This plate ties a processor cooler together: a vapour chamber, 56 x 100 mm, is soldered under it, and copper fins and a steel cross bar on top. 205 W passes up through it. 30,000 a year.

Datum: the plate's middle, x across, y along.
- Captive nuts with 6 mm shanks turn and slide at (±34.3, 0), (-33.5, -48) and (33.5, 48). The bar takes the clamping load.
- The socket's guide posts need a 7.4 x 9.4 mm oval hole, long in y, at (33.8, -47.5), and a 6 mm round one at (-33.8, 47.5).
- A processor carrier bears on the underside. Its hooks, 3 mm wide, catch edges at x = ±36, over the top face: at y = ±37.5 on the +x side and ±35 on the other. The catches stand 1.6 mm above the underside.
- The carrier's end walls, 47 mm wide, fill y = 52.8 to 54 at both ends.
- Room: 78 mm between the shroud's skirts, 108 mm long.

The plate must pass heat, solder well and carry a pattern of holes and edges that its neighbours set. Copper strip, 1.2 mm thick, does this: over the chamber's area the drop is 205 x 0.0012 / (390 x 0.0056) = 0.1 K. It also leaves the hooks 0.4 mm of play under their catches.

One die pierces and then blanks it, and tumbling takes off the burrs. The outline is 77.8 x 108 mm, 0.1 mm clear of each skirt.

The nut holes are 6.3 mm, so the shanks turn and slide freely. The hook notches are 4 mm wide with floors at x = ±36; their unequal places let the carrier on only one way round. End notches, 48 mm wide and 1.5 mm deep, take the carrier's walls with 0.3 mm to spare behind them. Inside corners are rounded for the punches. The narrowest web, 1.4 mm beside the oval hole, is still wider than the strip is thick.

The model, in FreeCAD:

```python
"""Base plate."""

import FreeCAD as App
import Part
from FreeCAD import Vector

LENGTH = 108
BASE_W, BASE_T, BASE_CHAMFER, BASE_R = 77.8, 1.2, 4, 1.5
CORNER_NUTS = [(-33.5, -48), (33.5, 48)]  # on the M4 studs of the LGA 3647 narrow bolster; confirm all stud and post places with its drawing
MIDDLE_NUTS = [(-34.3, 0), (34.3, 0)]  # its two loading studs, under the blower
NUTS = CORNER_NUTS + MIDDLE_NUTS
NUT_HOLE = 6.3
OVAL_AT, OVAL_W, OVAL_L = (33.8, -47.5), 7.4, 9.4  # LGA 3647 large guide post
GUIDE_AT, GUIDE_D = (-33.8, 47.5), 6  # LGA 3647 small guide post
END_NOTCH_W, END_NOTCH = 48, 1.5
HOOK_X, HOOK_NOTCH_W = 36, 4
HOOK_Y = {1: 37.5, -1: 35}  # by side: they differ, so that the carrier goes on one way round only


def base_outline():
    """Corners (x, y, radius), anticlockwise, with notches for the carrier's walls and hooks."""
    x, y, corners = BASE_W / 2, LENGTH / 2, []
    for side, hook in HOOK_Y.items():
        half = [(-END_NOTCH_W / 2, -y, 0.5), (-END_NOTCH_W / 2, END_NOTCH - y, 0.5), (END_NOTCH_W / 2, END_NOTCH - y, 0.5), (END_NOTCH_W / 2, -y, 0.5), (x, -y, BASE_R)]
        for low in (-hook - HOOK_NOTCH_W / 2, hook - HOOK_NOTCH_W / 2):
            half += [(x, low, 0.6), (HOOK_X, low, 0.6), (HOOK_X, low + HOOK_NOTCH_W, 0.6), (x, low + HOOK_NOTCH_W, 0.6)]
        half += [(x, y - BASE_CHAMFER, BASE_R), (x - BASE_CHAMFER, y, BASE_R)]
        corners += [(side * u, side * v, radius) for u, v, radius in half]
    return corners


def hole(at, diameter):
    return Part.makeCylinder(diameter / 2, BASE_T, Vector(*at, -BASE_T))


def oval(at, width, length):
    """Slot along y, length over its round ends."""
    x, y = at
    r, s = width / 2, (length - width) / 2
    a, b = Vector(x + r, y - s, -BASE_T), Vector(x + r, y + s, -BASE_T)
    c, d = Vector(x - r, y + s, -BASE_T), Vector(x - r, y - s, -BASE_T)
    curves = [
        Part.LineSegment(a, b),
        Part.Arc(b, Vector(x, y + length / 2, -BASE_T), c),
        Part.LineSegment(c, d),
        Part.Arc(d, Vector(x, y - length / 2, -BASE_T), a),
    ]
    return Part.Face(Part.Wire([curve.toShape() for curve in curves])).extrude(Vector(0, 0, BASE_T))


points = [Vector(x, y, -BASE_T) for x, y, radius in base_outline()]
base = Part.Face(Part.makePolygon(points + points[:1])).extrude(Vector(0, 0, BASE_T))
for x, y, radius in base_outline():
    middle = Vector(x, y, -BASE_T / 2)
    corner = min(base.Edges, key=lambda edge: edge.CenterOfMass.distanceToPoint(middle))
    base = base.makeFillet(radius, [corner])

holes = [hole(at, NUT_HOLE) for at in NUTS]
holes += [hole(GUIDE_AT, GUIDE_D), oval(OVAL_AT, OVAL_W, OVAL_L)]

result = base.cut(holes)
Part.show(result)
```
